- Fixes a NEMA 17 linear stepper inside an axis housing and carries the home switch.
- Datum: motor's face, on its axis; z toward the carriage, y up.
- Motor: 22 pilot, 2 high; four M3 on a 31 square.
- Housing pocket: octagon 42.5 across flats, 50 across diagonals, corners rounded to 7.2 radius. Its shoulder is at z = 6; beside the axis it reaches in to 18.9 from centre.
- Beyond the shoulder the floor is at y = -20, 24 wide, with M3 screws from below at z = 11 and 29.5.
- Switch: 19.8 x 10.2, lying flat; two M2 screws 9.5 apart at z = 16.4.
- The carriage's lug passes at y = -13.4, down to z = 25. Its slider must be stopped at z = 8, at y = 12.5 to 15.
- Two thin switch leads pass the side at negative x, in a groove in the housing's wall at y = -6.1.
- Load: 125 N along z, both ways.
- 50,000 a year.

A plate with a long foot, pads and cored holes is natural work for die casting in A380. Apart from the threads, only the motor's face, the pilot bore and both faces of the foot are machined.

The web is 4 mm thick and follows the pocket with 0.2 mm of play. Two side pads rise to z = 6 and meet the shoulder, so a pull toward the carriage goes straight into the housing. A push the other way goes into the two foot screws, 63 N each in shear. It acts 20 mm above the floor, so it also tips the foot up about the shoulder's edge with 2.5 N m, which pulls the outer screw with about 100 N and the inner one with about 20 N. Tightened to 1 N m, each M3 clamps with about 1.7 kN, so the foot neither lifts nor slips. A third pad, 16 mm wide, rises to z = 8 as the carriage's stop.

The foot is 20 mm wide, 35.5 mm long and 5 mm thick. Its top at y = -15 passes 1.6 mm under the lug and has enough depth for the M3 and M2 threads. A 30 degree lead under its tip lifts it from the deeper pocket onto the floor during assembly. A 2 mm notch in the web's edge holds the switch leads.

The model, in CadQuery:

```python
"""Motor mount."""

from math import radians, sqrt, tan
import cadquery as cq

LENGTH = 464
END = LENGTH / 2
INSIDE = 20
WIRE_WAY_Z = -6.1
POCKET_HALF, POCKET_DIAGONAL, POCKET_R = 21.25, 25, 7.2
POCKET_DEPTH = 56
SHOULDER_X = END - POCKET_DEPTH
DRAFT, CORE_DRAFT = 1, 2.5
CAST_STOCK, LEAD_IN = 0.4, 0.4
TRAVEL, OVERRUN = 356, 1
PLATE_L = 48
LUG_L = 14
FAR_X = -END + PLATE_L / 2 + OVERRUN
HOME_X = FAR_X + TRAVEL
MOTOR_SQUARE = 31
MOTOR_PILOT_D = 22
MOUNT_T, MOUNT_WEB, MOUNT_PLAY, MOUNT_RIM = 6, 4, 0.2, 0.7
MOUNT_PAD, MOUNT_PAD_L, MOUNT_PAD_Z, STOP_PAD_L, STOP_PAD_Z = 4, 9, 1.5, 16, 14.5
FOOT_W, FOOT_T, FOOT_L = 20, 5, 35.5
FOOT_LEAD, FOOT_LEAD_ANGLE = 1.6, 30  # lifts the foot out of the pocket onto the housing's floor
LEAD_NOTCH_W, LEAD_NOTCH_DEPTH = 2, 2
FOOT_SCREWS, FOOT_SEAT_FROM, SWITCH_SEAT_FROM = (11, 29.5), 5, 9
MOTOR_X = SHOULDER_X + MOUNT_T
STOP_X = HOME_X + PLATE_L / 2 + OVERRUN
SWITCH_L = 10.2
SWITCH_HOLES = 9.5
SWITCH_HOLE_BACK = 2.9
PLUNGER_OUT = 3.5
PLUNGER_PRESSED = 1.2
SWITCH_X = HOME_X + LUG_L / 2 - PLUNGER_PRESSED + PLUNGER_OUT
SWITCH_SCREW_X = SWITCH_X + SWITCH_L - SWITCH_HOLE_BACK
FOOT_TOP = -INSIDE + FOOT_T
CLEARANCE = {2: 2.4, 3: 3.4, 4: 4.5}


def square(side):
    return [(u * side / 2, v * side / 2) for u, v in ((1, 1), (-1, 1), (-1, -1), (1, -1))]


def both_sides(points):
    return points + [(-u, v) for u, v in reversed(points)]


def octagon(half, diagonal):
    short = diagonal * sqrt(2) - half
    return both_sides([(short, -half), (half, -short), (half, short), (short, half)])


def rounded_rects(length, width, r, *centres):
    return cq.Sketch().push(centres).rect(length, width).reset().vertices().fillet(r)


def tapped_hole(size, thread):
    """The room of a tapped through hole with a chamfered mouth, from y = 0 up."""
    r, lead = size / 2, size / 20
    return (
        cq.Workplane("XY")
        .polyline([(0, 0), (r + lead, 0), (r, lead), (r, thread), (0, thread)])
        .close()
        .revolve(360, (0, 0, 0), (0, 1, 0))
    )


def pocket_outline(play=0):
    corners = octagon(POCKET_HALF - play, POCKET_DIAGONAL - play)
    return cq.Sketch().polygon(corners + corners[:1]).vertices().fillet(POCKET_R - play)


def mount_cores():
    """The pilot bore, with stock, and the four holes for the motor's screws."""
    high = MOUNT_WEB + CAST_STOCK
    bore, hole, taper = MOTOR_PILOT_D / 2 - CAST_STOCK, CLEARANCE[3] / 2 + 0.05, high * tan(radians(CORE_DRAFT))
    return (
        cq.Workplane("XY", origin=(0, 0, -CAST_STOCK))
        .circle(bore)
        .extrude(high, taper=CORE_DRAFT)
        .pushPoints(square(MOTOR_SQUARE))
        .circle(hole + taper)
        .extrude(high, taper=CORE_DRAFT)
    )


def motor_mount_casting():
    """The mount as cast, with stock on the motor's face and on both faces of the foot."""
    edge, lean = POCKET_HALF - MOUNT_PLAY, (FOOT_L + CAST_STOCK) * tan(radians(DRAFT))
    inside_rim = cq.Workplane("XY").placeSketch(pocket_outline(MOUNT_RIM / 2)).extrude(2 * MOUNT_WEB).solids().val()
    motor_face = cq.Workplane("XY", origin=(0, 0, -CAST_STOCK))
    web_face = cq.Workplane("XY", origin=(0, 0, MOUNT_WEB))

    foot_high = edge + FOOT_TOP + lean + CAST_STOCK
    foot = (
        cq.Sketch()
        .push([(0, -edge + foot_high / 2)])
        .rect(FOOT_W + 2 * lean, foot_high)
        .reset()
        .vertices(">Y")
        .fillet(1.2)
    )
    pad_x = edge - MOUNT_RIM - MOUNT_PAD / 2
    pads = rounded_rects(MOUNT_PAD, MOUNT_PAD_L, 1, (-pad_x, MOUNT_PAD_Z), (pad_x, MOUNT_PAD_Z))
    stop_pad = rounded_rects(STOP_PAD_L, MOUNT_PAD, 1, (0, STOP_PAD_Z))

    casting = (
        motor_face.placeSketch(pocket_outline(MOUNT_PLAY))
        .extrude(MOUNT_WEB + CAST_STOCK, taper=DRAFT)
        .union(motor_face.placeSketch(foot).extrude(FOOT_L + CAST_STOCK, taper=DRAFT))
        .union(web_face.placeSketch(pads).extrude(MOUNT_T - MOUNT_WEB, taper=CORE_DRAFT))
        .union(web_face.placeSketch(stop_pad).extrude(MOTOR_X - STOP_X - MOUNT_WEB, taper=CORE_DRAFT))
    )
    web = casting.faces("|Z").sort(lambda face: face.Area())[-2]
    casting = web.edges().filter(lambda root: inside_rim.isInside(root.positionAt(0.5))).fillet(0.5)

    # holds the switch's leads in line with their groove
    notch = web_face.placeSketch(
        rounded_rects(2 * LEAD_NOTCH_DEPTH, LEAD_NOTCH_W, 0.8, (-edge, WIRE_WAY_Z))
    ).extrude(-MOUNT_WEB - CAST_STOCK, taper=DRAFT)
    foot_lead = (
        cq.Workplane("YZ")
        .polyline([
            (FOOT_LEAD - INSIDE, FOOT_L),
            (-FOOT_LEAD - INSIDE, FOOT_L),
            (-FOOT_LEAD - INSIDE, FOOT_L - 2 * FOOT_LEAD / tan(radians(FOOT_LEAD_ANGLE))),
        ])
        .close()
        .extrude(FOOT_W, both=True)
    )
    return casting.cut(mount_cores()).cut(notch).cut(foot_lead)


casting = motor_mount_casting()
foot_hole, switch_hole = tapped_hole(3, FOOT_T), tapped_hole(2, FOOT_T)
mount = (
    casting
    .cut(cq.Workplane("XY").rect(2 * POCKET_DIAGONAL, 2 * POCKET_DIAGONAL).extrude(-2 * CAST_STOCK))
    .cut(cq.Workplane("XY").circle(MOTOR_PILOT_D / 2).extrude(MOUNT_WEB))
    .cut(cq.Workplane(obj=cq.Solid.makeCone(MOTOR_PILOT_D / 2 + LEAD_IN, MOTOR_PILOT_D / 2, LEAD_IN)))
    .cut(
        cq.Workplane("XY", origin=(0, -INSIDE - 2, FOOT_SEAT_FROM))
        .box(2 * FOOT_W, 2, FOOT_L, centered=(True, False, False))
    )
    .cut(
        cq.Workplane("XY", origin=(0, FOOT_TOP, SWITCH_SEAT_FROM))
        .box(2 * FOOT_W, 2, FOOT_L, centered=(True, False, False))
    )
)
for along in FOOT_SCREWS:
    mount = mount.cut(foot_hole.translate((0, -INSIDE, along)))
for u in (-1, 1):
    mount = mount.cut(switch_hole.translate((u * SWITCH_HOLES / 2, -INSIDE, MOTOR_X - SWITCH_SCREW_X)))

result = mount
```
